Vibration from a drone's rotors must not reach its camera. The camera's pan drive hangs from a plate that rests on six rubber balls, and you design the plate. 60 a year, outdoors.

Datum: the pan axis, x across the aircraft.
- Balls below: 15 mm across, with necks that snap into 7 mm holes, on a radius of 36 mm, the first on x. They stand on a ring with a 50 mm bore.
- Pan drive below, 40 mm across: four M2.5 screws from above on a 32.6 mm circle, at 45°.
- Its cable plug comes up at x 9 mm, 4 mm wide by 9 mm long.
- A connector hood on top, 36 x 18 mm, bedded in sealant: two screws 2.9 from below at x ±24 mm.
- Four fixed posts, 6 mm thick, pass the plate at radius 53 mm.

The hanging mass is 1.3 kg, at up to 3 g.

At 3 g the camera pulls with 38 N, about 6 N on each ball, so strength is no concern. The plate has to be flat and stiff enough to keep the drive square, and 2.5 mm of 6061-T6, laser cut and anodised, does that.

The diameter is a compromise. The balls reach out to 43.5 mm, and the plate should cover them; the posts begin at 50 mm. At 92 mm across, the plate supports the balls fully and keeps 4 mm of travel before it meets a post. It is also far wider than the ring's 50 mm bore, so if a ball tears, the camera stays on the aircraft.

The middle opening is 26 x 12 mm with rounded corners. It passes the plug and its leads, stays under the hood's footprint so that the sealant has a closed land, and leaves about 4 mm of metal to the drive's screw holes.

The part in CadQuery (millimetres):

```python
"""Floating plate."""

import math
import cadquery as cq

CLEAR = {2: 2.4, 2.5: 2.9, 3: 3.4, 4: 4.5}
DAMPERS = 6
DAMPER_R = 36
DAMPER_HOLE = 7
FLOAT_PLATE = (92, 2.5)
HOOD_OPENING = (26, 12)  # in the floating plate
HOOD_SCREWS = 24
CAP_CIRCLE = 32.6  # four M2.5


def polar(radius, angle):
    return radius * math.cos(math.radians(angle)), radius * math.sin(math.radians(angle))


def circle_of(diameter, count=4, start=45):
    return [polar(diameter / 2, start + 360 * k / count) for k in range(count)]


DAMPER_PLACES = circle_of(2 * DAMPER_R, DAMPERS, 0)

hood_opening = (
    cq.Workplane("XY")
    .rect(*HOOD_OPENING)
    .extrude(FLOAT_PLATE[1])
    .edges("|Z")
    .fillet(3)
)

plate = (
    cq.Workplane("XY")
    .circle(FLOAT_PLATE[0] / 2)
    .extrude(FLOAT_PLATE[1])
    .cut(hood_opening)
    .faces(">Z")
    .workplane(origin=(0, 0, FLOAT_PLATE[1]))
    .pushPoints([(-HOOD_SCREWS, 0), (HOOD_SCREWS, 0)])
    .hole(CLEAR[3])
    .pushPoints(circle_of(CAP_CIRCLE))
    .hole(CLEAR[2.5])
    .pushPoints(DAMPER_PLACES)
    .hole(DAMPER_HOLE)
)

result = plate
```
